- Lower half of a toy warrior's bent right arm, split lengthwise from the upper half. Datum: the shoulder axis, in the split plane; y outward from the body's middle, x toward the back of the shoulder.
- The torso holds the arm in an 11.4 mm bore, y 23.8 to 27, open to a wider space inside. A rubber ring, 9 mm inside and 1.5 mm thick, must give friction there.
- Turning range 106 degrees; shelves in the torso can meet a stop within 12 mm of the axis.
- The fist holds a cannon's peg, 4 mm across and 7 mm long. It enters at (-64.3, 35.0) and points outward, turned 24 degrees toward -x. The left fist holds a like peg on the cannon's other side, pointing the opposite way.
- An armour plate, 16 mm high inside, slides over the shoulder from outside.
- A hand turns the arm against 0.11 N m.
- Made 200,000 times a year.

With shoulder axis and cannon peg both in the split plane, each is formed half in this piece and half in the upper one. The ABS shell then draws straight down with no side cores. Walls are 1.4 mm.

The shoulder ends in a half peg: an 11.2 mm journal, and a 14 mm flange that keeps the arm in the torso. A groove 9 mm across leaves the 1.5 mm ring only 1.2 mm in the bore, a 20% squeeze for the friction. A lug 7.4 mm wide reaches 11.6 mm from the axis and meets the torso's shelf at the end of the range.

The fist's socket is 3.92 mm across and 7.4 mm deep, so it grips the peg. The cannon can't be pulled straight out from between the fists: a child spreads them by 7 mm, the peg's length, to free it. A rib across the fist carries the socket's inner end. Three wells, at shoulder, elbow and fist, take screws from below, where they are least seen.

The part in FreeCAD (millimetres):

```python
"""Right arm lower."""

import FreeCAD as App
import Part
from FreeCAD import Vector
from math import atan2, copysign, cos, degrees, hypot, radians, sin, tan

WALL, RIB = 1.4, 1.2
DRAFT, RIB_DRAFT = 1.5, 0.75
PLAY = 0.2
TIGHT = 0.08
LEAD_IN, SOFT = 0.3, 1.4  # chamfer at a fit; radius of an outer edge
FAR = 400  # beyond any piece
SCREW_CLEAR = 2.5
SCREW_WELL = 4.8
BOSS_D, TUBE_D = 5, 7.2
SPIGOT, HEAD_SEAT = 1, 2.4  # a boss enters the other half; the screw's head bears so far from the seam
CANNON_SKEW = 24  # the cannon, turned in that seam


def polar(at, radius, angle):
    return at[0] + radius * cos(radians(angle)), at[1] + radius * sin(radians(angle))


JOURNAL_D = 11.2
PEG_CORE = 5.6
FLANGE_D = 14
RING = (9, 1.5)
SHOULDER_PEG = (21, 23.6, 25.4)
LUG_W, LUG_R = 7.4, 11.6  # two lugs on each shoulder's flange
SHOULDER, SHOULDER_Y = [(-9, -8.5), (10, -8.5), (10, 7.5), (-9, 7.5)], (28, 58.5)  # (x, z)
SHOULDER_BOSS = [(57.5, 0), (57.5, 6.3), (60.5, 6), (61.3, 5.4), (61.5, 3.8), (62.4, 2.6), (62.8, 0)]  # (y, radius)
UPPER_ARM_Z, UPPER_ARM_W = (-8.2, 7.2), 13.5
RIGHT_ARM = dict(root=Vector(-2, 44, 0), elbow=Vector(-27, 62, 0), wrist=Vector(-58, 46.8, 0))
FOREARM = [(0.25, 8.6, 9, 9), (0.7, 8.2, 10.3, 7.2), (0.72, 9, 11.1, 7.8), (0.88, 8.6, 11.1, 7.2), (0.98, 6.4, 9.3, 5.6), (1.22, 6, 8.6, 5.2)]  # place, half width, above, below
CUFF = [(-0.16, 4.5, -6.5), (-0.16, 4.5, 3), (0.04, 9.8, -6), (0.04, 9.8, 2.5), (0.04, 5, 8.8), (0.04, 5, -12), (0.43, 10.3, -5), (0.43, 10.3, 4), (0.43, 5.3, 11), (0.43, 5.3, -10.5)]  # place, half width, height
SHIELD = [(0.06, 11, -1), (0.46, 11.4, -1), (0.08, 11.3, 3), (0.46, 11.6, 4.5), (0.15, 5.8, 12), (0.38, 6, 13.2), (0.13, 3, 11.5), (0.4, 3, 12.6), (0.08, 3, 0), (0.45, 3, 0)]  # place, outward, height
FIST = [(-10.5, 4), (-10.5, -4), (-8.8, -7.3), (-5.5, -9), (4, -9), (9, -5), (9, 5), (4, 9), (-5.5, 9), (-8.8, 7.3)]
FINGERS, FIST_R = [(-4.4, 4.6, 1), (-8.6, 9, 0.9)], 2.4  # below, above, size
HAND_BACK = [(-3, 10, -8.5), (-3, 10, 8), (7, 9.5, -4), (7, 9.5, 8), (-2, 2, -9.5), (-4, 2, 12.5), (8.5, 2, 11.7), (9.5, 2, -6)]  # (x, outward, z)
THUMB, THUMB_Z = [(-9.5, -7), (6, -7), (6, 2), (-3, 2), (-9.5, -2.5)], 12
ARM_SCREWS = ((3, 48), 0.15, 12.5)  # place in the shoulder; along the forearm; depth in the fist
GRIP_AT, GRIP_Y, GRIP_STAGGER, GRIP_D, GRIP_DEPTH = (-74.5, 16), 13.2, 17, 4, 7  # the cannon's middle between the fists, and its pegs

XY = App.Placement()


def convex(planes):
    """The solid behind all these planes, each an outward normal and its distance from the origin."""
    distinct = []
    for n, d in planes:
        if all((n - m).Length + abs(d - e) > 1e-6 for m, e in distinct):
            distinct.append((n, d))
    faces = []
    for normal, reach in distinct:
        x_dir = normal.cross(Vector(0, 0, 1) if abs(normal.z) < 0.9 else Vector(1, 0, 0)).normalize()
        y_dir = normal.cross(x_dir)
        ring = [normal * reach + x_dir * u + y_dir * v for u, v in ((FAR, FAR), (-FAR, FAR), (-FAR, -FAR), (FAR, -FAR))]
        for n, limit in distinct:
            over = [n.dot(p) - limit for p in ring]
            if ring and max(over) > 1e-7:
                steps = list(zip(ring, ring[1:] + ring[:1], over, over[1:] + over[:1]))
                ring = []
                for p, q, s, t in steps:
                    if s <= 0:
                        ring.append(p)
                    if s * t < 0:
                        ring.append(p + (q - p) * (s / (s - t)))
        ring = [p for p, q in zip(ring, ring[1:] + ring[:1]) if (p - q).Length > 1e-6]
        if len(ring) > 2:
            faces.append(Part.Face(Part.makePolygon(ring + ring[:1])))
    skin = Part.makeCompound(faces)
    skin.sewShape(1e-6)
    return Part.Solid(skin.Shells[0])


def moulded(seam, planes, inset, soft):
    """The convex body behind these planes of the seam's frame, less a wall of inset, its edges rounded to the radius soft."""
    body = convex([(n, d - max(soft, inset)) for n, d in planes])
    if soft > inset:
        body = body.makeOffsetShape(soft - inset, 1e-4, inter=True, join=0)
    body.Placement = seam
    return body


def edge_normals(points):
    """The outward normal and distance of each side of the convex outline round these points."""
    points, ring = sorted({(round(u, 6), round(v, 6)) for u, v in points}), []
    for run in (points, points[::-1]):
        side = []
        for u, v in run:
            while len(side) > 1 and (side[-1][0] - side[-2][0]) * (v - side[-2][1]) - (side[-1][1] - side[-2][1]) * (u - side[-2][0]) < 1e-5:
                side.pop()
            side.append((u, v))
        ring += side[:-1]
    normals = [Vector(q[1] - p[1], p[0] - q[0], 0).normalize() for p, q in zip(ring, ring[1:] + ring[:1])]
    return [(n, n.dot(Vector(p[0], p[1], 0))) for n, p in zip(normals, ring)]


def leaning(normal, reach, level, lean):
    """The plane through a side of an outline at that level, leaning in upward by lean degrees."""
    return normal * cos(radians(lean)) + Vector(0, 0, sin(radians(lean))), reach * cos(radians(lean)) + level * sin(radians(lean))


def pad(seam, outline, low, high, bevel=0, inset=0, draft=DRAFT, widest=0, soft=0):
    """A convex outline on the seam plane, raised from low to high, drafted away from its widest level, its far edges bevelled."""
    widest = min(max(widest, low), high)
    planes = []
    for way, end in ((1, high), (-1, low)):
        planes.append((Vector(0, 0, way), way * end + (2 * inset if end == widest else 0)))
        for normal, reach in edge_normals(outline) if end != widest else ():
            planes.append(leaning(normal, reach, widest, way * draft))
            if bevel:
                planes.append(leaning(normal, reach - bevel, end, way * 45))
    return moulded(seam, planes, inset, soft)


def hull_planes(corners):
    """The planes of the convex hull of these corners."""
    planes = []
    for i, a in enumerate(corners):
        for j, b in enumerate(corners[:i]):
            for c in corners[:j]:
                normal = (b - a).cross(c - a)
                if normal.Length < 1e-6:
                    continue
                normal.normalize()
                for n in (normal, normal * -1):
                    if all(n.dot(p - a) < 1e-6 for p in corners):
                        planes.append((n, n.dot(a)))
    return planes


def facets(corners, inset=0, soft=0):
    """The faceted body over these corners. What would hook in the mould runs on to the seam instead."""
    def clear(n, d):
        return all(n.x * p.x + n.y * p.y <= d + 1e-6 for p in corners)

    planes = [(n, d) for n, d in hull_planes(corners) if abs(n.z) > sin(radians(DRAFT)) and clear(n, d)]
    planes += [leaning(n, d, 0, way * DRAFT) for n, d in edge_normals([(p.x, p.y) for p in corners]) for way in (1, -1)]
    if inset:  # the room, too, is widest at the seam
        room = []
        for n, d in planes:
            if 0.05 < abs(n.z) < 0.99:
                m, e = leaning(Vector(n.x, n.y, 0).normalize(), (d - inset) / hypot(n.x, n.y), 0, -copysign(DRAFT, n.z))
                room.append((m, e + inset))
        planes += room
    return moulded(XY, planes, inset, soft)


def cone(at, d, start, end, draft=RIB_DRAFT):
    """A round post or hole square to the seam: d across at start, widening by the draft down to end."""
    height, foot = start - end, Vector(at.x, at.y, end)
    if draft:
        return Part.makeCone(d / 2 + height * tan(radians(draft)), d / 2, height, foot)
    return Part.makeCylinder(d / 2, height, foot)


def turned(rows):
    """A body of revolution about the y axis, through rows of (y, radius)."""
    points = [Vector(0, y, r) for y, r in rows]
    return Part.Face(Part.makePolygon(points + points[:1])).revolve(Vector(0, 0, 0), Vector(0, 1, 0), 360)


def oblong(u0, u1, v0, v1):
    return [(u0, v0), (u1, v0), (u1, v1), (u0, v1)]


def stroke(a, b, width):
    """The outline of a bar from a to b."""
    way = degrees(atan2(b[1] - a[1], b[0] - a[0]))
    return [polar(p, width / 2, way + turn) for p, turn in ((a, 90), (a, -90), (b, -90), (b, 90))]


def rib(seam, outline, start, end):
    """A rib whose free edge has this outline at start; it thickens toward end."""
    return pad(seam, outline, min(start, end), max(start, end), draft=-RIB_DRAFT, widest=start)


def well(at, depth):
    """What a screw's tube loses: the socket for the boss, the clearance hole and the room for the head."""
    return [cone(at, BOSS_D + PLAY, 0, -SPIGOT, 0), cone(at, SCREW_CLEAR, 0, -(HEAD_SEAT + 1), 0), cone(at, SCREW_WELL, -HEAD_SEAT, -depth)]


def half_shell(skin, inside, wells, depth=40):
    """The lower half of a skin, hollowed round what stands inside it, with the wells of its screws."""
    posts = [cone(at, TUBE_D, 3, -depth) for at in wells]
    room = skin(WALL).cut(posts + inside)
    below = Part.makeBox(120, 100, 40, Vector(-100, -10, -40))
    half = skin(0).common(below).cut(room)
    return half.cut([hole for at in wells for hole in well(at, depth)])


def peg_rows(levels, shoulder):
    """A shoulder peg, from its end: flange, journal and the groove for its friction ring."""
    end, flange, ring = levels
    r = JOURNAL_D / 2
    groove = RING[1] / 2 + PLAY
    return [(end, 0), (end + 0.2, FLANGE_D / 2), (flange - 0.05, FLANGE_D / 2), (flange, r), (ring - groove - 0.04, r), (ring - groove, RING[0] / 2),
            (ring + groove, RING[0] / 2), (ring + groove + 0.04, r), (shoulder, r), (shoulder + 0.15, 0)]


def grip():
    """The frame at the fist's inner face, its y axis along the cannon's peg."""
    middle = App.Placement(Vector(*GRIP_AT, 0), App.Rotation(Vector(0, 0, 1), CANNON_SKEW))
    return middle * App.Placement(Vector(GRIP_STAGGER, GRIP_Y, 0), App.Rotation())


def forearm(elbow, wrist, inset):
    """A loft through oval sections, widest at the seam."""
    run = wrist - elbow
    x_dir = Vector(-run.y, run.x, 0).normalize()
    sections = []
    for place, half, above, below in FOREARM:
        place, half, above, below = min(place, FOREARM[-1][0] - inset / run.Length), half - inset, above - inset, below - inset
        middle = elbow + run * place
        edges = []
        for way, high in ((1, above), (-1, -below)):
            curve = Part.BezierCurve()
            curve.setPoles([middle + x_dir * (way * u) + Vector(0, 0, v)
                            for u, v in ((-half, 0), (-half + 0.25, high * 4 / 3), (half - 0.25, high * 4 / 3), (half, 0))])
            edges.append(curve.toShape())
        sections.append(Part.Wire(edges))
    return Part.makeLoft(sections, True, True)


def stop_lugs():
    """A bar across the shoulder peg's flange: a lug on each half of the arm."""
    end, flange, _ = SHOULDER_PEG
    bar = pad(XY, oblong(-LUG_W / 2, LUG_W / 2, end - 1, flange + 1), -LUG_R - 1, LUG_R + 1)
    return bar.common(turned([(end + 0.3, 0), (end + 0.45, LUG_R), (flange - 0.3, LUG_R), (flange - 0.15, 0)]))


def arm_skin(root, elbow, wrist, inset):
    run = wrist - elbow
    out = Vector(run.y, -run.x, 0).normalize()

    def on_forearm(corners):
        return [elbow + run * place + out * y + Vector(0, 0, z) for place, y, z in corners]

    fist = grip() * App.Placement(Vector(0, FIST[7][1], 0), App.Rotation())
    cuff = CUFF + [(place, -y, z) for place, y, z in CUFF]
    arm = facets([Vector(x, y, z) for x, z in SHOULDER for y in SHOULDER_Y], inset, soft=SOFT)
    arm = arm.multiFuse([pad(XY, stroke(root, elbow, UPPER_ARM_W), *UPPER_ARM_Z, 0, inset, soft=FIST_R),
                         facets(on_forearm(cuff), inset, soft=SOFT),
                         forearm(elbow, wrist, inset),
                         *(pad(fist, [(x * size, y * size) for x, y in FIST], low, high, 0, inset, soft=FIST_R) for low, high, size in FINGERS[bool(inset):])])
    more = [facets([fist.multVec(Vector(*c)) for c in HAND_BACK], inset, soft=SOFT)]
    if inset:
        more += [pad(fist, THUMB, 0, THUMB_Z, 1.4, inset),
                 pad(XY, oblong(-4.3, 4.3, SHOULDER_Y[1] - 5, SHOULDER_BOSS[3][0] - inset), -4, 4, 2)]  # cores the boss
    else:
        more += [turned(SHOULDER_BOSS), turned(peg_rows(SHOULDER_PEG, SHOULDER_Y[0] + 1)), facets(on_forearm(SHIELD)), stop_lugs()]
    return arm.multiFuse(more).removeSplitter()


def arm_screws(root, elbow, wrist):
    """In the shoulder, the elbow and, behind the peg's socket, the fist."""
    shoulder, place, depth = ARM_SCREWS
    return [Vector(*shoulder, 0), elbow + (wrist - elbow) * place, grip().multVec(Vector(0, depth, 0))]


def make_right_arm_lower():
    mouth = grip()
    inside = [rib(mouth, oblong(-12, 9.5, GRIP_DEPTH - 2.5, GRIP_DEPTH - 0.5), 0, -15),
              rib(XY, oblong(SHOULDER[0][0] + 0.2, SHOULDER[0][0] + 0.2 + RIB + 0.1, *SHOULDER_Y), 0, -15)]  # closes the shoulder block across the upper arm
    shell = half_shell(lambda inset: arm_skin(**RIGHT_ARM, inset=inset), inside, arm_screws(**RIGHT_ARM))
    socket = turned([(-1, 0), (-1, GRIP_D / 2 + LEAD_IN), (0.1, GRIP_D / 2 + LEAD_IN), (0.6, (GRIP_D - TIGHT) / 2), (GRIP_DEPTH + 0.4, (GRIP_D - TIGHT) / 2), (GRIP_DEPTH + 0.5, 0)])
    socket.Placement = mouth
    start, end = SHOULDER_PEG[0] + WALL, SHOULDER_Y[0] + 3
    core = Part.makeCylinder(PEG_CORE / 2, end - start, Vector(0, start, 0), Vector(0, 1, 0))
    return shell.cut([socket, core]).removeSplitter()


result = make_right_arm_lower()
Part.show(result)
```
